Three hundred a year are needed of the turning half of a small direct drive, used on each axis of a camera gimbal at up to 0.025 N·m. Along its axis, from the fixed hub's seat at z = 0, it runs in two bearings of 5 × 8 × 2.5 mm, at z = 0 to 2.5 and 7.5 to 10; the upper inner ring must sit tight, while the lower one must slide under a 3.5 N wave washer, held by a 0.6 mm circlip for a 5 mm shaft at z = −1.4. A magnet ring of 19.4 mm bore and 20.6 mm outside ends at z = 12, the driven link lies on the face at z = 13.5 with three M1.6 screws on an 8 mm radius, and three lead bundles of 1.3 mm have to pass through the middle in an insulating liner.

Everything that matters here is concentric: two journals, the magnet ring's seat and the bore. Turning from bar keeps them true to each other. I choose aluminium 7075-T6 because the walls are thin and the disc carries M1.6 threads.

Three 1.3 mm bundles fit in a circle of 2.8 mm. The bore is 3.6 mm, which leaves room for a thin liner. That leaves 0.7 mm of wall at the journals and 0.6 mm under the circlip groove. The mouths are chamfered to protect the liner and leads.

The upper journal is 5.005 mm, a light press in the bearing. The lower one is 4.99 mm, so the wave washer can move its ring. A 6 mm step stops the upper bearing.

The disc has a 1 mm spigot of 19.36 mm for bonding the magnet ring, and a 20.6 mm rim that stops it at z = 12. Three holes are drilled and tapped through the 2.5 mm disc in a jig.

The model, in build123d:

```python
"""Rotor hub."""

import math
from build123d import *

EDGE = 0.3
GLUE_GAP = 0.02
SHIM_T, CLIP_PLAY = 0.3, 0.05
HUB_FLANGE_D = 20.6
HUB_TOP = 10
BEARING_85 = (5, 8, 2.5)
PRESSED_JOURNAL_D = 5.005
SLIDING_JOURNAL_D = 4.99
JOINT_CAN = (4.5, 12)
JOINT_CAN_BORE = 19.4
ROTOR_DISC_Z, ROTOR_FACE, SPINDLE_END, SPINDLE_BORE, SPINDLE_STEP_D, MOUTH, END_MOUTH = 11, 13.5, -2.3, 3.6, 6, 0.6, 0.2
WAVE_FITTED = 0.5
CIRCLIP_5 = (4.8, 7, 0.6)
JOINT_SCREW_R = 8
JOINT_SCREW_ANGLES = (60, 180, 300)


def polar(radius, angle):
    return radius * math.cos(math.radians(angle)), radius * math.sin(math.radians(angle))


def outline(points, plane=Plane.XY, corner=0):
    with BuildSketch(plane) as sketch:
        Polygon(*points, align=None)
        if corner:
            fillet(sketch.vertices(), corner)
    return sketch.sketch


def turn(points, plane=Plane.XY, mode=Mode.ADD):
    """Revolves a profile of (radius, z) about the plane's normal."""
    revolve(outline(points, Plane(plane.origin, plane.x_dir, -plane.y_dir)), Axis(plane.origin, plane.z_dir), mode=mode)


def posts(d, z0, z1, at=((0, 0),), plane=Plane.XY, mode=Mode.ADD, bore=0):
    with BuildSketch(plane.offset(z0)) as sketch:
        with Locations(*at):
            Circle(d / 2)
            if bore:
                Circle(bore / 2, mode=Mode.SUBTRACT)
    extrude(sketch.sketch, z1 - z0, mode=mode)


def holes(d, z0, z1, at=((0, 0),), plane=Plane.XY):
    posts(d, z0, z1, at, plane, Mode.SUBTRACT)


def clip_groove(journal, clip, top):
    """The corners of a clip's groove, from below."""
    foot = top - clip[2] - CLIP_PLAY
    return [(journal / 2, foot), (clip[0] / 2, foot), (clip[0] / 2, top), (journal / 2, top)]


JOINT_HOLES = [polar(JOINT_SCREW_R, a) for a in JOINT_SCREW_ANGLES]
HUB_R = HUB_FLANGE_D / 2
INNER_BEARING_Z = HUB_TOP - BEARING_85[2]
SPINDLE = [(SLIDING_JOURNAL_D / 2 - EDGE, SPINDLE_END), (SLIDING_JOURNAL_D / 2, SPINDLE_END + EDGE), (SLIDING_JOURNAL_D / 2, INNER_BEARING_Z - EDGE),
           (PRESSED_JOURNAL_D / 2, INNER_BEARING_Z), (PRESSED_JOURNAL_D / 2, HUB_TOP), (SPINDLE_STEP_D / 2, HUB_TOP), (SPINDLE_STEP_D / 2, ROTOR_DISC_Z),
           (JOINT_CAN_BORE / 2 - GLUE_GAP - EDGE, ROTOR_DISC_Z), (JOINT_CAN_BORE / 2 - GLUE_GAP, ROTOR_DISC_Z + EDGE),
           (JOINT_CAN_BORE / 2 - GLUE_GAP, JOINT_CAN[1]),
           (HUB_R, JOINT_CAN[1])]
CIRCLIP_Z = -SHIM_T - WAVE_FITTED - CIRCLIP_5[2]
SPINDLE_GROOVE = clip_groove(BEARING_85[0], CIRCLIP_5, CIRCLIP_Z + CIRCLIP_5[2] + CLIP_PLAY)
DISC_RIM = [(HUB_R - EDGE, ROTOR_FACE), (HUB_R, ROTOR_FACE - EDGE)]
DISC_MOUTH = [(SPINDLE_BORE / 2 + MOUTH, ROTOR_FACE), (SPINDLE_BORE / 2, ROTOR_FACE - MOUTH)]


def end_mouth(z):
    return [(SPINDLE_BORE / 2, z + END_MOUTH), (SPINDLE_BORE / 2 + END_MOUTH, z)]


with BuildPart() as part:
    turn([*end_mouth(SPINDLE_END), *SPINDLE, *DISC_RIM[::-1], *DISC_MOUTH])
    turn(SPINDLE_GROOVE, mode=Mode.SUBTRACT)
    holes(1.6, ROTOR_DISC_Z, ROTOR_FACE, JOINT_HOLES)

result = part.part
```
